Please design the end fitting that joins a sheet-metal arm link to the elbow.

z = 0 is the end face of the elbow's neck, positive into the link.

The neck has a 70 mm bore, 24 deep, with six countersunk M8 screws pointing inward at z = -12, 60° apart. A D-sub plug with a 39.1 × 12.5 flange has to sit inside the joint with its flange's back at z = 2, on two M3 screws 16.65 each side of the axis. Its rear body and cable need 28 mm.

The link is a tube of 2 mm sheet, 118 between its inner flats, starting at z = 30. Its corners are bevelled and riveted, and the rivets' tails reach in to 61.6 from the axis. It has M5 holes in the middle of each of the four sides at z = 45 and 73. Two opposite sides also carry plastic covers by M5 screws at z = 18, 12 mm off centre each way. The plug's M3 screws face the other two sides, and two of the M8 screws lie in line with them.

The elbow's peak torque, 484 N m, bends this joint. Quantity: eight a year.

It is a round spigot on one end and a four-sided seat on the other, so I turn it from 6061-T6 and mill four flats.

The spigot is 69.96 across and 25 long. It seats on the floor of the neck's 24 mm deep bore, so the collar stands 1 mm off the neck's end. Its 42 mm bore lets the plug's flange in, whose diagonal is 41, and leaves a 14 mm wall for six radial M8 threads. A 7 mm floor carries the plug and has a 28 mm hole for the cable.

The collar is 122 in diameter, which clears the rivets' tails by 0.6 mm, and ends at z = 85. Its flats are 117.9 across, 0.05 mm off the sheets on each side, which is a bond line for epoxy. Each flat is 31 wide and meets 55 mm of sheet. The bending gives 484 / 0.118 = 4.1 kN on one side, or 2.4 MPa over 1,700 mm². M5 screws hold the bond together while it cures and back it up.

Bored to 104, the collar keeps 7 mm under its flats for those threads and for the covers' four.

The part in CadQuery (millimetres):

```python
"""Link plug. Closes a link at the elbow; its flats are bedded in epoxy on the sheets, and screwed"""

import cadquery as cq

SLIP = 0.04  # taken off a spigot that slides in or is bonded
SPIGOT_D = 70
SPIGOT_LENGTH = 24
SPIGOT_BORE = 42
COUPLING_Z = -12
BUS_SCREW_R = 16.65
BUS_REAR_BORE = 28
SPIGOT_FLOOR = 2
LINK_AF = 122
LINK_T = 2
PLUG_AF, LINK_COLLAR_D = LINK_AF - 2 * LINK_T - 0.1, 122
PLUG_LENGTH = 85
PLUG_SCREWS_Z = (45, 73)
SHELL_SCREW = (12, 18)

bore_r = SPIGOT_BORE / 2
spigot_r = (SPIGOT_D - SLIP) / 2
collar_r = LINK_COLLAR_D / 2
rear_r = BUS_REAR_BORE / 2

# Half the section, as (radius, z)
section = [
    (rear_r, SPIGOT_FLOOR),
    (bore_r, SPIGOT_FLOOR),
    (bore_r, -SPIGOT_LENGTH + 1),
    (bore_r + 1, -SPIGOT_LENGTH),
    (spigot_r - 1, -SPIGOT_LENGTH),
    (spigot_r, -SPIGOT_LENGTH + 1),
    (spigot_r, 1),
    (collar_r - 1, 1),
    (collar_r, 2),
    (collar_r, PLUG_LENGTH - 1),
    (collar_r - 1, PLUG_LENGTH),
    (53, PLUG_LENGTH),
    (52, PLUG_LENGTH - 1),
    (52, 9),
    (rear_r + 0.5, 9),
    (rear_r, 8.5),
]

part = cq.Workplane("XZ").polyline(section).close().revolve(360, (0, 0, 0), (0, 1, 0))

# Link flats
part = part.intersect(cq.Workplane("XY").box(PLUG_AF, PLUG_AF, 3 * PLUG_LENGTH))

# Spigot threads, each drill crossing the bore to the opposite wall
thread = cq.Workplane("YZ", origin=(0, 0, COUPLING_Z)).circle(8 / 2).extrude(SPIGOT_D / 2, both=True)
for angle in (30, 90, 150):
    part = part.cut(thread.rotate((0, 0, 0), (0, 0, 1), angle))

# Screws of the bus plug in the spigot
part = part.cut(
    cq.Workplane("XY", origin=(0, 0, SPIGOT_FLOOR))
    .pushPoints([(0, BUS_SCREW_R), (0, -BUS_SCREW_R)])
    .circle(3 / 2)
    .extrude(10)
)

# Plug screws through all four flats, shell screws through the two on X
plug_screws = [(0, z) for z in PLUG_SCREWS_Z]
shell_screws = [(side * SHELL_SCREW[0], SHELL_SCREW[1]) for side in (1, -1)]
for plane, places in (("YZ", plug_screws + shell_screws), ("XZ", plug_screws)):
    part = part.cut(cq.Workplane(plane).pushPoints(places).circle(5 / 2).extrude(LINK_AF / 2, both=True))

result = part
```
